- One pole of a four-pole rotor in a brushless motor; four equal pieces go round a steel core.
- Core: 17 mm across, 38 mm long. The magnet is glued on, with 0.05 mm for the glue.
- Stator bore round it: 23 mm. At least 0.4 mm of air must remain.
- Position sensors read the magnets' rear ends, so these must be level with the core's end.
- Runs at up to 3,000 rpm; the four together pass about 0.3 N m to the core.
- The shaft should turn smoothly by hand with the power off, so cogging matters.
- 6,000 a year.

A strong field from a thin piece calls for sintered NdFeB, pressed and then ground.

Both curved faces have a radius of 8.55 mm: the core's 8.5 plus the glue. The outer arc is shifted outward by 2.45 mm, which is the thickness at the middle. There the rotor measures 22 mm and the air gap is 0.5 mm. Toward the edges the gap widens to about 1 mm, so the field fades gently between poles and cogging falls. The field runs parallel to the middle line, not radially, for the same reason.

The sides are parallel, 11.9 mm apart. Four tiles then all but meet at their feet, with about 0.3 mm between, and so space each other during gluing. The length is the core's 38 mm.

At 3,000 rpm a tile of 8 g pulls outward with about 7 N on some 500 mm² of glue, so no sleeve is needed.

The part in build123d (millimetres):

```python
"""Magnet. A tile with parallel sides; its grain and its field lie parallel to x, not radial."""

from build123d import *

CORE_D = 17
ROTOR_D = 22
MAGNET_W = 11.9
GLUE = 0.05
MAGNET_R = CORE_D / 2 + GLUE  # of both faces: the air gap widens toward a pole's edges, which keeps cogging low
MAGNET_T = ROTOR_D / 2 - MAGNET_R
CORE_L = 38
OUTWARD = (Align.MIN, Align.CENTER)
stock = 0

with BuildPart() as magnet:
    with BuildSketch():
        with Locations((MAGNET_T, 0)):
            Circle(MAGNET_R + stock)
        Rectangle(ROTOR_D, MAGNET_W, align=OUTWARD, mode=Mode.INTERSECT)
        Circle(MAGNET_R - stock, mode=Mode.SUBTRACT)
    extrude(amount=CORE_L)

result = magnet.part
```
